Two circuit boards of a mobile robot need a place above its motor driver. Datum: the top of the chassis plate, midway between the drive wheels; x across, y rearward, in mm.
- The driver stands on the plate, 150 wide, 97 long and 31 high, centred at (0, 138). Its plugs face forward and need air and hands.
- Screws into the plate: M4 at (±116, 85) and (±116, 199), driven from above.
- Board one: 116 × 120, M3 holes 106 × 110 about (−37, 142). Board two: 66 × 120, holes 56 × 110 about (62, 142). Both stand on 8 mm standoffs.
- The next plate above lies at 148; the boards carry tall parts and upright plugs.
- Pushing in a plug presses with up to 100 N.
- Indoor, vibration from floor joints.
- 2,000 a year.

The boards lie side by side from x = −95 to 95, so a bridge over the driver can carry both. I fold it from one 2 mm DC01 sheet as a hat, 206 mm wide over its walls, with a 21 mm foot on each side for the screws. It is open in front and behind, so the driver's plugs can be reached and air passes through.

The top is 50 mm above the plate. That leaves 17 mm over the driver and 98 mm up to the next plate for parts and plugs. It is 148 mm long, 9 mm past the outer standoffs at the rear and more in front.

A plug pushed in at mid-span, with 100 N, gives 100 × 206 / 4 = 5,150 N mm over half the shelf's length, 74 × 2² / 6 = 49 mm³, or 104 MPa, still under the steel's yield. The eight standoffs are pressed into 4.2 mm holes, so no nuts are needed underneath. Laser cutting and four bends make the piece; zinc plating protects it.

The model, in CadQuery:

```python
"""Shelf. Here z counts from the floor: the brief's datum, the top of the chassis plate, lies at z = 88."""

import cadquery as cq

PLATE_Z = (84, 88)
HAT_HALF, HAT_FOOT, HAT_SCREW_X = 103, 21, 116
SHELF_ROWS = (85, 199)
SHELF_Y, SHELF_Z = (58, 206), 138
POWER_BOARD, POWER_AT = (116, 120), (-37, 142)
MOTION_BOARD, MOTION_AT = (66, 120), (62, 142)
BOARD_EDGE = 5


def corners(x, y, at=(0, 0)):
    return [(at[0] + i * x, at[1] + j * y) for j in (-1, 1) for i in (-1, 1)]


def board_holes(size, at=(0, 0)):
    return corners(size[0] / 2 - BOARD_EDGE, size[1] / 2 - BOARD_EDGE, at)


SHELF_SCREWS = [(side * HAT_SCREW_X, y) for side in (-1, 1) for y in SHELF_ROWS]
SHELF_STANDOFFS = board_holes(POWER_BOARD, POWER_AT) + board_holes(MOTION_BOARD, MOTION_AT)


def hat(half, foot, z0, z1, t, y0, y1):
    """A folded sheet of thickness t from y0 to y1; its inner bend radius is t."""
    inner = half - t
    right = [(inner, z1 - t), (inner, z0), (half + foot, z0), (half + foot, z0 + t), (half, z0 + t), (half, z1)]
    left = [(-x, z) for x, z in reversed(right)]

    def at_bend(edge):
        return abs(edge.Center().x) < half + t

    return (
        cq.Workplane("XZ", origin=(0, y1, 0))
        .polyline(right + left)
        .close()
        .extrude(y1 - y0)
        .edges("|Y and (not (<Z or >Z))")
        .filter(at_bend)
        .fillet(t)
        .edges("|Y and (<Z or >Z)")
        .filter(at_bend)
        .fillet(2 * t)
    )


shelf = (
    hat(HAT_HALF, HAT_FOOT, PLATE_Z[1], SHELF_Z, 2, *SHELF_Y)
    .copyWorkplane(cq.Workplane("XY", origin=(0, 0, SHELF_Z)))
    .pushPoints(SHELF_SCREWS)
    .hole(4.5)
    .pushPoints(SHELF_STANDOFFS)
    .hole(4.2)
)

result = shelf
```
